Round tubes of 18 mm have to be held against flat 3 mm plates on a crop-spraying drone, with the tube's axis 12 mm from the plate's face. This is the half between plate and tube; a second half closes over the tube from the far side, its back also 12 mm from the axis. The plate has two 3.4 mm holes, 26 mm apart across the tube, and the far half has holes in line with them, all for M3 screws. In a hard landing the tube can pull away from the plate with 700 N. Ten go into each aircraft, 2,400 a year, and either the plate or the tube must come off without freeing the other.

To release plate and tube separately, each needs its own screws, yet there is only one pair of hole positions. So I tap both holes M3 right through: the plate's screws enter from one face and the far half's from the other. At 5 and 5.7 mm of thread their tips stay about 1 mm apart.

The saddle is milled from 6061 and anodised, 34 mm wide and 8 mm thick along the tube. That leaves 2.5 mm of metal on both sides of each thread, and 3 mm between tube and plate. A pull of 700 N is 350 N a screw; over 5 mm of thread that is about 350/(π x 3 x 5) = 7 MPa in shear.

The face toward the other half stops 0.3 mm short of the tube's axis, so the screws grip the tube before the halves can meet. The corners at the plate are rounded to 2 mm.

The model, in FreeCAD:

```python
"""Clamp saddle."""

import FreeCAD as App
import Part
from FreeCAD import Vector

LEG_D = 18
CLAMP_W, CLAMP_T, CLAMP_BACK, CLAMP_GAP, CLAMP_SCREWS, CLAMP_CORNER = 34, 8, 12, 0.6, 26, 2
Y = Vector(0, 1, 0)
Z = Vector(0, 0, 1)

hole_d = 3

half = Part.makeBox(
    CLAMP_W, CLAMP_BACK - CLAMP_GAP / 2, CLAMP_T,
    Vector(-CLAMP_W / 2, CLAMP_GAP / 2, -CLAMP_T / 2),
)
corners = [
    e for e in half.Edges
    if abs(e.CenterOfMass.y - CLAMP_BACK) < 1e-6 and abs(e.CenterOfMass.z) < 1e-6
]
half = half.makeFillet(CLAMP_CORNER, corners)

half = half.cut(Part.makeCylinder(LEG_D / 2, CLAMP_T + 2, Vector(0, 0, -CLAMP_T / 2 - 1), Z))
for s in (-1, 1):
    half = half.cut(Part.makeCylinder(hole_d / 2, CLAMP_BACK + 1, Vector(s * CLAMP_SCREWS / 2, 0, 0), Y))

result = half
Part.show(result)
```
